We need the outer cover for the cabin hatch of a radio-controlled glider, 12,000 a year. It continues the fuselage's skin above a flat sill. Measured along the sill from its front tip, the fuselage is 66 mm wide and 38 mm high at 95 mm, and about 74 mm wide at 223 mm. There the edge turns up at 38 degrees to the sill and meets the spine 285 mm aft and 48 mm up. A separate frame inside carries all the catches and is glued to the cover, so the cover takes only air load and the grip of a hand. It is black, and lies in full sun at up to 40 C.

This is a light skin with no fittings of its own, so I form it from 1 mm black polycarbonate sheet over a raised tool. A single-sided tool costs far less than an injection mould for a thin shell 285 mm long. Polycarbonate bends before it cracks. So does PETG, which forms more easily, but it fails in the sun: a black skin runs some 35 to 45 C above the air, so at 40 C it reaches 75 to 85 C, and PETG loses its stiffness at about 70 C. A PETG cover would sag on a parked glider, while polycarbonate stays stiff to about 130 C. The sheet is dried before it is formed, or it would blister. Solvent cement can craze it, so the frame is glued in with a two-part polyurethane.

The sill lies above the fuselage's widest line, so the sides lean inward all the way up and the part lifts straight off the tool. I allow for the sheet thinning to 0.7 mm as it is drawn 54 mm deep, and the inside is offset by that amount to suit the frame.

The edges are trimmed after forming. The cover stands 0.2 mm above the sill and 0.3 mm clear of the sloping rear edge, so it never rides on the fuselage before the frame seats. The slanted rear edge is routed from both sides.

The part in CadQuery (millimetres):

```python
"""Canopy."""

import math
import cadquery as cq

HULL = [  # y, half width, keel, widest line, crown, fullness above, fullness below
    (0, 1, 74, 75, 76, 2, 2), (3, 7, 70, 74.5, 81.5, 1.9, 1.9), (10, 13, 65, 74, 88, 1.7, 1.9), (25, 21.5, 54, 73, 99, 1.6, 2.1),
    (45, 28, 38, 71, 111, 1.8, 2.7), (70, 32.5, 29, 70, 124, 2.1, 3.3), (120, 36, 24.5, 69.5, 147, 2.55, 3.5),
    (190, 38.5, 21, 69, 167, 3.05, 3.3), (260, 39, 19.5, 71, 175, 3.15, 3.1), (320, 38, 20, 75, 172.5, 3.3, 3.1),
    (380, 34, 21, 75, 169, 3.7, 3.2), (440, 28.5, 22.5, 68, 171, 4.8, 3.3), (480, 24, 24, 60, 176, 6.5, 3.2),
    (505, 21.5, 24.5, 55, 166, 6, 3.1), (520, 20.5, 25, 52, 136, 4.5, 3.1), (532, 20, 25.5, 49, 100, 3, 3.1),
    (548, 19.5, 26, 46, 71, 2.6, 3.1), (578, 18.5, 26.5, 43, 57, 3, 3.1), (640, 17, 27, 43, 58.5, 3.2, 3.2),
    (750, 15, 27, 43, 60.5, 3.4, 3.4), (880, 13.5, 27, 43, 62, 3.6, 3.6), (950, 12.5, 28, 43, 62, 3.6, 3.6), (1030, 11, 31, 44, 62, 3.6, 3.6)]
CHINE = [(0, 0), (25, 1), (70, 1.6), (150, 2), (235, 2), (310, 0), (1030, 0)]  # y, and how far the crease along the widest line stands out
PANELS = (84, 150, 222, 278, 345, 405, 466, 560, 720, 840)
SILL = ((25, 99), (247, 120))  # the canopy's lower edge, front and rear, as y, z
HOOP_TOP = (305, 174)  # where its slanted rear edge crosses the spine
CANOPY_WALL = 0.7  # what forming leaves of the 1 mm polycarbonate sheet
CANOPY_GAP = 0.3
CANOPY_LIFT = 0.2


def blend(rows, s):
    """The row at s, on smooth curves through the given rows that never overshoot them."""
    k = min(max(sum(r[0] <= s for r in rows) - 1, 0), len(rows) - 2)
    rate = lambda j, i: (rows[j + 1][i] - rows[j][i]) / (rows[j + 1][0] - rows[j][0])

    def slope(j, i):
        p, q = rate(max(j - 1, 0), i), rate(min(j, len(rows) - 2), i)
        return 2 * p * q / (p + q) if p * q > 0 else 0

    h = rows[k + 1][0] - rows[k][0]
    t = (s - rows[k][0]) / h
    return (s, *((1 + 2 * t) * (1 - t) ** 2 * rows[k][i] + t * (1 - t) ** 2 * h * slope(k, i) + t * t * (3 - 2 * t) * rows[k + 1][i]
                 + t * t * (t - 1) * h * slope(k + 1, i) for i in range(1, len(rows[0]))))


def spline(points):
    return cq.Edge.makeSpline(points, parameters=[float(i) for i in range(len(points))])


def arch(half, high, across, along, count=7):
    """Points of a quarter section from the widest line to the middle, closer together where it turns."""
    turns = [(k / 300) ** 2 * math.pi / 2 for k in range(301)]
    fine = [(half * max(math.cos(a), 0) ** (2 / across), high * math.sin(a) ** (2 / along)) for a in turns[:-1]] + [(0, high)]
    run = [0]
    for a, b in zip(fine, fine[1:]):
        run.append(run[-1] + math.dist(a, b))
    way = [0, *(math.atan2(a[0] - b[0], abs(b[1] - a[1])) for a, b in zip(fine, fine[1:]))]
    share = [0.65 * r / run[-1] + 0.35 * w / way[-1] for r, w in zip(run, way)]
    spots = [(sum(s <= k / count for s in share) - 1, k / count) for k in range(1, count)]
    between = lambda i, f: tuple(a + (b - a) * f for a, b in zip(fine[i], fine[i + 1]))
    return [fine[0], *(between(i, (s - share[i]) / (share[i + 1] - share[i])) for i, s in spots), fine[-1]]


def ridge(y, share):
    """What the chine adds to the hull's half width, at that share of the way from the widest line to crown or keel."""
    return blend(CHINE, y)[1] * (1 - share) ** 5


def ring(y):
    """A section of the hull at y: points from the port side over the crown, and back under the keel."""
    _, half, keel, mid, crown, above, below = blend(HULL, y)
    top, bottom = ([(x + ridge(y, z / high), z) for x, z in arch(half, high, *fullness)] for high, *fullness in ((crown - mid, 2, above), (keel - mid, below, below)))
    points = top + [(-x, z) for x, z in top[-2::-1]] + [(-x, z) for x, z in bottom[1:]] + bottom[-2:0:-1]
    return [cq.Vector(x, y, mid + z) for x, z in points]


def stations(first, last):
    """Places for a loft's sections, closer together where the body changes."""
    found = [first]
    while found[-1] < last:
        a, b = blend(HULL, found[-1]), blend(HULL, found[-1] + 1)
        found.append(found[-1] + min(1 / math.hypot(1 / 38, max(abs(u - v) for u, v in zip(a[1:5], b[1:5])) / 7), 1.5 + found[-1] / 2))
    return [first + (y - first) * (last - first) / (found[-1] - first) for y in found]


def body(first, last, inset=0.0):
    """The smooth solid through the rows, or the one that lies inset under its skin."""
    wires, places = [], stations(first, last)
    for y in places:
        points = ring(y)
        if inset:
            ahead, behind, n = ring(y - 0.5), ring(y + 0.5), len(points)
            inward = [((points[(i + 1) % n] - p).normalized() + (p - points[i - 1]).normalized()).cross(behind[i] - ahead[i]).normalized() for i, p in enumerate(points)]
            points = [p + v * inset for p, v in zip(points, inward)]
            if y in (places[0], places[-1]):
                level = sum(p.y for p in points) / n
                points = [cq.Vector(p.x, level, p.z) for p in points]
        half = len(points) // 2
        wires.append(cq.Wire.assembleEdges([spline(points[:half + 1]), spline(points[half:] + points[:1])]))
    return cq.Solid.makeLoft(wires)


def hull(inset=0.0, first=10, last=330):
    """The fuselage's skin, in panels."""
    seams = [cq.Face.makePlane(500, 500, cq.Vector(0, y, 80), cq.Vector(0, 1, 0)) for y in PANELS if first + 20 < y < last - 20]
    faces = [part for face in body(first, last, inset).Faces() for part in face.split(*seams).Faces()]
    return cq.Workplane(obj=cq.Solid.makeSolid(cq.Shell.makeShell(faces)))


def slanted(line):
    """The plane across the fuselage through two points of the side view; its z points up, its origin is the first point."""
    (y0, z0), (y1, z1) = line
    return cq.Plane(origin=(0, y0, z0), xDir=(1, 0, 0), normal=(0, z0 - z1, y1 - y0))


def above(plane, shift, high=300, size=700):
    return cq.Workplane(plane).workplane(offset=shift).box(size, size, high, centered=(True, True, False))


SILL_PLANE = slanted(SILL)
HOOP_PLANE = slanted((SILL[1], HOOP_TOP))

outside, inside = hull(), hull(CANOPY_WALL)
# the seams between the panels stay, so nothing is cleaned
canopy = (
    outside
    .intersect(above(SILL_PLANE, CANOPY_LIFT), clean=False)
    .intersect(above(HOOP_PLANE, CANOPY_GAP), clean=False)
    .cut(inside, clean=False)
)

# in the sill's own axes
result = cq.Workplane(obj=canopy.solids().val().moved(cq.Location(SILL_PLANE).inverse))
```
